- Links a motor shaft to the friction disc of its parking brake. The disc must not turn on it but must slide freely along it.
- All positions in mm from the outer face of the motor's rear bearing:
  - shaft: 10.01 across, ends at 9; a 3 mm wide key lies at 1.5 to 7.5, its top 6.2 from the axis
  - bearing: the inner ring is 15 across; its seal lies 0.3 deeper and must not be touched
  - end shield: a 21 mm hole surrounds the hub up to 5
  - disc: phenolic, from 5.5 to 10.7, its hole made to suit the hub
  - a release pin's head comes down to 10.9
- Brake torque: 2.4 N m, both ways.
- Dry, with brake dust.
- Make 20,000 a year.

A hexagon lets the disc slide and still drives it on six faces, and it can be bought as drawn bar. So the hub is turned from 17 mm hexagon bar of free-cutting steel, and only its ends, bore and keyway are machined.

Across the corners 17 mm flats measure 19.6 mm, which turns freely in the shield's 21 mm hole.

The hub is 9 mm long, flush with the shaft, and overlaps the disc by 3.5 mm. If half of each flat carries, 2.4 N m presses on the phenolic with about 10 MPa. That is the weaker side of the joint.

Toward the bearing the hub narrows to 15.8 mm, so it rests on the inner ring and stays clear of the recessed seal. The bore is ground to 9.99 mm for a light press fit. The keyway leaves 2.2 mm of wall in the hexagon and 1.3 mm in the narrowed end. The free end is chamfered to lead the disc on.

The part in CadQuery (millimetres):

```python
"""Brake hub."""

import math

import cadquery as cq

X_MOTOR_REAR = 123.5
HUB_FLATS = 17
X_HUB_END = 140.5
HUB_KEY = (3, 6)
HUB_BORE = 9.99


length, r = X_HUB_END - X_MOTOR_REAR - 8, HUB_BORE / 2

turned = (
    cq.Workplane("XZ")
    .polyline([(5.5, 0), (7.9, 0), (7.9, 1), (10, 3.1), (10, length - 1), (9, length), (5.5, length), (r, length - 0.5), (r, 0.5)])
    .close()
    .revolve(360, (0, 0), (0, 1))
)
key = cq.Workplane("XY").box(6.4, HUB_KEY[0], length, centered=(False, True, False))  # DIN 6885

hub = (
    cq.Workplane("XY")
    .polygon(6, HUB_FLATS / math.cos(math.pi / 6))
    .extrude(length)
    .intersect(turned)
    .cut(key)
)

result = hub
```
